- Drives one leg of a walking toy; the same part sits at both ends of the shaft, half a turn apart.
- Datum: the toy's middle plane, distances outward along the shaft.
- Shaft: steel hexagon, 3 mm across flats, ending at 27 mm.
- Bearing: a moulded, greased bore in the case, 9.16 mm across at 12.5 mm and opening to 9.44 mm at 27.1 mm. It ends at 27.5 mm. The clutch inside ends at 12.5 mm and needs 0.5 mm of air.
- Leg: a lever with an upright slot, 7.25 mm wide, from 30.6 to 36.4 mm. It pivots 30 mm below the shaft and must swing 5.7° each way.
- 61 rpm. The clutch limits shaft torque to 0.1 N m, and one leg may take it all. If a child forces both legs the same way, the clutch can't slip, and each lever may push with 189 N.
- 200,000 a year.

The swing fixes the throw: 30 × sin 5.7° = 3 mm. With the pin straight up or down, all the torque on one leg then means 0.1/0.003 = 33 N on the pin. Toward the ends of the swing the arm shortens and the force grows. It reaches 189 N only 10° of crank before the end, where the pin has 3 × (1 − cos 10°) = 0.05 mm left to push. The plastic lever bends that far with little more force, so 189 N is the load that counts.

Acetal, injection moulded, slides well in both the bearing and the slot. The pin is 7 mm across, with 0.25 mm of play in its slot, and has a 3.4 mm core to keep its wall even. Loaded 3.2 mm from its root, it sees about 3 MPa at 33 N, and 19 MPa at 189 N; acetal yields near 60.

The hub starts at 13.2 mm, 9 mm across, and grows by 0.55° a side. That is the draft the mould wants and also the taper of the bore, so the play stays near 0.17 mm along the whole bearing. A 14 mm disc, 2.5 mm thick, carries the pin.

A hexagon hole grips the last 6 mm of the shaft and ends blind at 27 mm, so the press stops by itself. Turned by 180°, the hexagon still fits, and one mould serves both sides. The hole is the weak spot: 189 N on the pin twists it with 189 × 0.003 = 0.57 N m, near 50 MPa on the pressed halves of its six flats. That is under acetal's 60, but with little to spare.

CAD program (CadQuery, mm):

```python
"""Crank. Drawn on the left, its pin straight up. Its hub has the taper of its bearing, and is pressed onto the shaft as far as it goes."""

from math import cos, pi, radians, tan
import cadquery as cq

RIB_DRAFT, BORE_DRAFT = 0.55, 0.55
LEAD_IN = 0.4
CRANK_THROW = 3
CRANK_PIN_D = 7
CRANK_PIN_CORE = 3.4
SHAFT_FLATS = 3
SHAFT_L = 54
SHAFT_GRIP = 0.05
SHAFT_SEAT = 6
JOURNAL_D = 9
CRANK_X, CRANK_D = (13.2, 27.8, 30.3, 36.4), 14  # hub's end, clear of the clutch hub's gate; the disc's two faces and the pin's end


def turned(profile, height=0):
    """A profile of (x, radius) revolved about the line along x at that height."""
    rim = [(profile[0][0], 0), *profile, (profile[-1][0], 0)]
    return cq.Workplane("XZ", origin=(0, 0, height)).polyline(rim).close().revolve(360, (0, 0, 0), (1, 0, 0))


def post(d, x0, x1, draft=RIB_DRAFT, height=0):
    """A round of diameter d at x0 drawn out to x1, growing by the draft on its way."""
    return turned([(x0, d / 2), (x1, d / 2 + abs(x1 - x0) * tan(radians(draft)))], height)


def shaft_seat(x0, x1):
    """The hexagon hole that grips the crankshaft, with a lead-in at x0."""
    flats, depth = SHAFT_FLATS - SHAFT_GRIP, LEAD_IN + 0.01
    mouth = flats + 2 * depth * tan(radians(15))
    seat = cq.Workplane("YZ", origin=(x0, 0, 0)).polygon(6, flats / cos(pi / 6)).extrude(x1 - x0)
    lead_in = cq.Workplane("YZ", origin=(x0 - 0.01, 0, 0)).polygon(6, mouth / cos(pi / 6)).extrude(depth, taper=15)
    return seat.union(lead_in)


(start, back, face, end), floor, radius = CRANK_X, SHAFT_L / 2, CRANK_PIN_D / 2

hub = post(JOURNAL_D, start, back, BORE_DRAFT).faces("<X").edges().chamfer(LEAD_IN)
disc = cq.Workplane("YZ", origin=(back, 0, 0)).circle(CRANK_D / 2).extrude(face - back)
pin = turned([(face, radius + 0.02), (end - LEAD_IN, radius - 0.04), (end, radius - LEAD_IN)], CRANK_THROW)

crank = (
    hub.union(disc)
    .union(pin)
    .cut(shaft_seat(floor - SHAFT_SEAT, floor))
    .cut(post(SHAFT_FLATS + 1.6, floor - SHAFT_SEAT, start - 1))
    .cut(post(CRANK_PIN_CORE, face - 1, end + 1, height=CRANK_THROW))
)

result = crank
```
